A drone's camera cage swings between a motor on one side and a free bearing on the other, and the same block should join the cage to either (100 a year). Two upright cage rods, 15.875 mm in diameter and 28 mm between centres, are clamped against it by a separate cap with M3 screws; the swinging axis passes midway between the rods, and on it, 11 mm outside the plane of their axes, the motor's flange has a 15.96 mm spigot 1.5 long and M3 threads 18 either side of the centre, and the bearing's sleeve has a plain end of the same diameter, which stands 9 mm outside that plane, and a central M6 screw. A 2 mm cable in a 4.8 mm plastic bush passes through the centre on the motor's side, and the block takes 37 N across the axis and 2 N m about it.

Making one block fit both sides means giving it both fastenings. A central M6 thread takes the bearing sleeve's screw, and on the motor's side the same hole, with its 5 mm core, passes the cable in its bush, which keeps the thread off it. Two clear M3 holes, 36 apart, reach the motor's flange; at 2 N m each screw sees 56 N.

A 16 mm recess, 2 deep, fits the flange's spigot and the sleeve's end, so the recess sets the cage on its axis and the screws only hold it there. It is milled in one holding with the holes on the outer face. The flange seats on that face, and the sleeve on the recess's floor.

The block is 6061-T6, 48 wide, 46 high and 10.5 thick. Half seats hold the rods, and the face lies 0.5 mm short of their axes so that the cap can pinch. The cap's two M3 threads sit 10.5 above and below the centre, between the rods.

The flange screws lie further out, at 18, with their heads sunk 3.5 mm. That sets the height: 5 mm of metal remains beyond their centres.

The part in build123d (millimetres):

```python
"""Pivot block."""

from functools import cache
from build123d import *

LEAD_IN = 0.5
CLAMP_GAP = 0.5
QR_PCD = 36
ROD_D = 15.875
SPIGOT_D = 16
ROD_X = 14
BLOCK_W = 48
BLOCK_T = 11
ROD_BOLT = 10.5
PIVOT_H = 46
CLEAR = {3: 3.4, 4: 4.5, 5: 5.5, 6: 6.6}
UP = (Align.CENTER, Align.CENTER, Align.MIN)
SUB = Mode.SUBTRACT


def pins(points, d, length, way=(0, 0, 1), mode=Mode.ADD):
    """Cylinders that start at the points and run along way."""
    with Locations(*[Plane(p, z_dir=way).location for p in points]):
        Cylinder(d / 2, length, align=UP, mode=mode)


def holes(points, d, depth, way=(0, 0, -1)):
    pins(points, d, depth, way, SUB)


def mouth(point, d, way):
    """The lead-in of a bore."""
    with Locations(Plane(point, z_dir=way).location):
        Cone(d / 2 + LEAD_IN, d / 2, LEAD_IN, align=UP, mode=SUB)


def contour(corners):
    """A polygon in the open sketch; a third number rounds that corner."""
    with BuildSketch() as shape:
        points = [c[:2] for c in corners]
        area = sum(a[0] * b[1] - a[1] * b[0] for a, b in zip(points, points[1:] + points[:1]))
        Polygon(*(points if area > 0 else points[::-1]), align=None)
        for c in corners:
            if len(c) > 2:
                fillet(shape.vertices().sort_by_distance((*c[:2], 0))[0], c[2])
    return shape.sketch


def mirrored(half):
    """Corners of the side x > 0, and of its mirror image."""
    return half + [(-c[0], *c[1:]) for c in half[::-1]]


def rod_block(half, height):
    """A block behind y = 0 with half a seat for each of two of the cage's rods, which lie along z."""
    with BuildSketch() as outline:
        add(contour(mirrored([(BLOCK_W / 2, CLAMP_GAP), *half])))
        with Locations((ROD_X, 0), (-ROD_X, 0)):
            Circle(ROD_D / 2, mode=SUB)
    extrude(outline.sketch, height / 2, both=True)


ROD_BOLTS = [(0, CLAMP_GAP, z) for z in (ROD_BOLT, -ROD_BOLT)]
PIVOT_BOLTS = [(0, CLAMP_GAP, z) for z in (QR_PCD / 2, -QR_PCD / 2)]


@cache
def make_pivot_block():
    with BuildPart() as pivot:
        rod_block([(BLOCK_W / 2, BLOCK_T, 6)], PIVOT_H)
        holes(ROD_BOLTS, 3, BLOCK_T, (0, 1, 0))
        holes(PIVOT_BOLTS, CLEAR[3], BLOCK_T, (0, 1, 0))
        holes(PIVOT_BOLTS, 6, 3.5, (0, 1, 0))
        holes([(0, CLAMP_GAP, 0)], 6, BLOCK_T, (0, 1, 0))
        holes([(0, BLOCK_T, 0)], SPIGOT_D, 2, (0, -1, 0))
        mouth((0, BLOCK_T, 0), SPIGOT_D, (0, -1, 0))
    return pivot.part


result = make_pivot_block()
```
